- Body between the end brackets of a closed 1.5 kW servo motor. It holds the stator and passes most of 170 W on to still 40 °C air and the front flange.
- Datum: front face and shaft axis. Angles run counter-clockwise from the right, seen from the rear.
- Bracket faces are 117 mm apart. Spigots: 89 mm, 6 long in front; 90 mm, 8.5 long behind.
- Stator: 90.1 mm across, 78 long, starting at 30. Torque 14.7 N m, backed by a 5 × 5 × 16 mm key on top, centred at 77.
- Four M5 tie bolts on a 105 mm circle, at 33° and every 90°.
- M6 mounting bolts go in from behind, on the diagonals of a 115 mm circle. Their 12 mm washers lie level with the front face, so the heads stand beside this piece.
- On top, 52 mm over the axis: a connector block 40.4 mm square, centred at 83, with M3 screws at ±14.7; an M4 earth screw 6.5 right, at 71.5. Five leads, up to 2.2 mm thick, run from the block to the rear.
- 6,000 a year.

The section is the same all along and has to shed heat, so this is an extrusion in 6063-T6, sawn slightly long and faced to 117 mm. The wall is 3.3 mm over the 90 mm bore, and the plain fins are 1.8 mm thick. On each side one rail, 8.7 mm wide, encloses a tie bolt. The corners stand back far enough for the M6 washers.

Both bores are cut in one clamping, so the brackets and stator share one axis. The ends are faced square to the bores, as the short spigots can't keep the brackets from tilting. The change from 89 to 90 mm at 30 mm leaves a 0.5 mm step, which stops the stator.

The top flat is raised to 52 mm to seat the block. A channel 20 mm wide and 5 deep takes the leads to the rear and leaves 2 mm over the bore. The key is pressed in through a slot under the block, where the block covers it. Should the shrink fit let go, it takes 14.7 / 0.045 = 330 N.

The model, in FreeCAD:

```python
"""Frame, drawn from its front face with Z rearward and Y upward.

Names that end in _AT count from the motor's mounting face, which lies FRAME_AT ahead of the frame's front face.
"""

import math
import FreeCAD as App
import Part
from FreeCAD import Vector

LEAD_IN = 0.5
PITCH = {3: 0.5, 4: 0.7, 5: 0.8}
CLEARANCE = {3: 3.4, 4: 4.5, 5: 5.5}
FLANGE_T = 10
TIE_PCD = 105
TIE_ANGLES = (33, 123, 213, 303)
DOWEL_FIT = 0.03
FRONT_SPIGOT_D = 89
REAR_SPIGOT_D = 90
FRAME_AT, FRAME_L = FLANGE_T, 117
FRAME_SIDE, FRAME_ROOT_D, FRAME_CAST_BORE = 49.5, 96.6, 88
FRAME_FLAT, FRAME_FINS, FRAME_EDGE_FIN, FRAME_RAIL = 8.5, ((12, 13.8), (18.4, 20.2), (24.6, 26.4)), (32, 34.5), 33.3
FRAME_CORNER = 36.9  # leaves room for an M6 washer round each mounting bolt
SERRATIONS, SERRATION_FIRST, SERRATION_PITCH, SERRATION_DEPTH = 8, 39, 1.3, 0.35
DECK = 52
CHANNEL_W, CHANNEL_FROM_AT, CHANNEL_FLOOR, CHANNEL_R = 20, 98, 47, 5.5  # lead channel
POWER_AT = 93
BASE_HOLES = 29.4
EARTH_X = 6.5
EARTH_AT = 81.5
STACK_AT = 40
STATOR_KEY_AT = 87
STATOR_KEY_L = 16
KEY_W = 5


def polar(radius, angle):
    return radius * math.cos(math.radians(angle)), radius * math.sin(math.radians(angle))


def turned(point, angle):
    return polar(math.hypot(*point), math.degrees(math.atan2(point[1], point[0])) + angle)


def circle_of(diameter, angles):
    return [polar(diameter / 2, a) for a in angles]


def lean(length, draft):
    return length * math.tan(math.radians(draft))


def half_section(*points):
    """A section of (radius, z) points, to be revolved about Z."""
    corners = [Vector(r, 0, z) for r, z in points]
    return Part.Face(Part.makePolygon(corners + corners[:1]))


def rounded_outline(corners):
    """A closed wire in XY through (point, radius) corners; a radius of 0 leaves the corner sharp."""
    points = [Vector(p[0], p[1], 0) for p, _ in corners]
    bends = []
    for i, (_, radius) in enumerate(corners):
        here = points[i]
        if radius == 0:
            bends.append((here, None, here))
            continue
        back = (points[i - 1] - here).normalize()
        ahead = (points[(i + 1) % len(points)] - here).normalize()
        half = back.getAngle(ahead) / 2
        reach = radius / math.tan(half)
        middle = here + (back + ahead).normalize() * (radius / math.sin(half) - radius)
        bends.append((here + back * reach, middle, here + ahead * reach))
    edges = []
    for i, (start, middle, end) in enumerate(bends):
        if middle is not None:
            edges.append(Part.Arc(start, middle, end).toShape())
        edges.append(Part.LineSegment(end, bends[(i + 1) % len(bends)][0]).toShape())
    return Part.Wire(edges)


def tap_drill(d):
    return d - PITCH[d]


def blind_hole(d, depth, drill_d, run_on):
    """A hole below z = 0, with the run-on and the point of the drill that goes first."""
    core, drilled = drill_d / 2, depth + run_on
    corners = dict.fromkeys([(0, 0), (d / 2, 0), (d / 2, -depth), (core, -depth), (core, -drilled), (0, -drilled - lean(core, 31))])
    return half_section(*corners).revolve(Vector(0, 0, 0), Vector(0, 0, 1), 360)


def tapped_hole(d, depth):
    return blind_hole(d, depth, tap_drill(d), 2 * PITCH[d])


TIE_HOLES = circle_of(TIE_PCD, TIE_ANGLES)
BASE_CORNERS = [(i * BASE_HOLES / 2, j * BASE_HOLES / 2) for i, j in ((1, 1), (-1, 1), (-1, -1), (1, -1))]
BLOCK_THREAD = 6.2


def frame_side(deck):
    """Corners of one side of the extrusion as (out, along, radius), from the rail of the side before to its own rail."""
    tip, root, edge = FRAME_SIDE, lambda t: math.sqrt(FRAME_ROOT_D**2 / 4 - t * t), FRAME_EDGE_FIN[1]
    gap = lambda a, b, before=tip, after=tip: [(before, a, 0.6), (root(a), a, 0.8), (root(b), b, 0.8), (after, b, 0.6)]
    (a0, a1), (b0, b1), (c0, c1) = FRAME_FINS
    run, rise = (FRAME_CORNER - FRAME_RAIL) / 2, (FRAME_CORNER - edge) / 2
    points = [(FRAME_RAIL, -FRAME_CORNER, 0.4)]
    for k in (0, 1):  # two low steps across the corner
        points += [(FRAME_RAIL + (k + 0.8) * run, -FRAME_CORNER + k * rise, 0.5), (FRAME_RAIL + (k + 1) * run, -FRAME_CORNER + (k + 1) * rise, 0.4)]
    for k in range(SERRATIONS):
        u = SERRATION_FIRST + k * SERRATION_PITCH
        points += [(u - SERRATION_DEPTH, -edge, 0), (u, SERRATION_DEPTH - edge, 0), (u + SERRATION_DEPTH, -edge, 0)]
    points += [(tip, -edge, 0.6), *gap(-FRAME_EDGE_FIN[0], -c1)]
    if deck:
        points += gap(-c0, -b1, after=DECK) + gap(b1, c0, before=DECK)
    else:
        points += [p for a, b in ((-c0, -b1), (-b0, -a1), (-a0, -FRAME_FLAT), (FRAME_FLAT, a0), (a1, b0), (b1, c0)) for p in gap(a, b)]
    return points + [(tip, FRAME_RAIL, 1)]


FRAME_CORNERS = [(turned(p[:2], 90 * k), p[2]) for k in range(4) for p in frame_side(deck=k == 1)]


def frame_section():
    wires = [rounded_outline(FRAME_CORNERS), Part.Wire(Part.makeCircle(FRAME_CAST_BORE / 2))]
    wires += [Part.Wire(Part.makeCircle(CLEARANCE[5] / 2, Vector(x, y, 0))) for x, y in TIE_HOLES]
    return Part.makeFace(wires, "Part::FaceMakerBullseye")


FRAME_BORE = [(REAR_SPIGOT_D / 2 + LEAD_IN, FRAME_L), (REAR_SPIGOT_D / 2, FRAME_L - 2 * LEAD_IN), (REAR_SPIGOT_D / 2, STACK_AT - FRAME_AT), (FRONT_SPIGOT_D / 2, STACK_AT - FRAME_AT),
              (FRONT_SPIGOT_D / 2, 2 * LEAD_IN), (FRONT_SPIGOT_D / 2 + LEAD_IN, 0)]  # the step is the stator's stop
BLOCK_HOLES = [(x, POWER_AT + z) for x, z in BASE_CORNERS]

frame = frame_section().extrude(Vector(0, 0, FRAME_L))
bore = half_section(*FRAME_BORE, (0, 0), (0, FRAME_L)).revolve(Vector(0, 0, 0), Vector(0, 0, 1), 360)
frame = frame.cut(bore)

# lead channel, open to the rear
channel = Part.makeBox(CHANNEL_W, DECK - CHANNEL_FLOOR, FRAME_L, Vector(-CHANNEL_W / 2, CHANNEL_FLOOR, CHANNEL_FROM_AT - FRAME_AT))
channel = channel.makeFillet(CHANNEL_R, [e for e in channel.Edges if e.BoundBox.YLength > 1])
frame = frame.cut(channel)

block_hole = tapped_hole(3, BLOCK_THREAD).rotated(Vector(0, 0, 0), Vector(1, 0, 0), -90)
for x, z in BLOCK_HOLES:
    frame = frame.cut(block_hole.translated(Vector(x, DECK, z - FRAME_AT)))

# earth screw
frame = frame.cut(Part.makeCylinder(2, FLANGE_T, Vector(EARTH_X, DECK, EARTH_AT - FRAME_AT), Vector(0, -1, 0)))

# the stator's key is pressed in from under the block
key_r = (KEY_W - DOWEL_FIT) / 2
key_front = STATOR_KEY_AT - FRAME_AT - STATOR_KEY_L / 2
key_rear = key_front + STATOR_KEY_L
k1, k2 = Vector(-key_r, DECK, key_front + key_r), Vector(-key_r, DECK, key_rear - key_r)
k3, k4 = Vector(key_r, DECK, key_rear - key_r), Vector(key_r, DECK, key_front + key_r)
key_slot = Part.Wire([
    Part.LineSegment(k1, k2).toShape(),
    Part.Arc(k2, Vector(0, DECK, key_rear), k3).toShape(),
    Part.LineSegment(k3, k4).toShape(),
    Part.Arc(k4, Vector(0, DECK, key_front), k1).toShape(),
])
frame = frame.cut(Part.Face(key_slot).extrude(Vector(0, -FLANGE_T, 0)))

result = frame
Part.show(result)
```
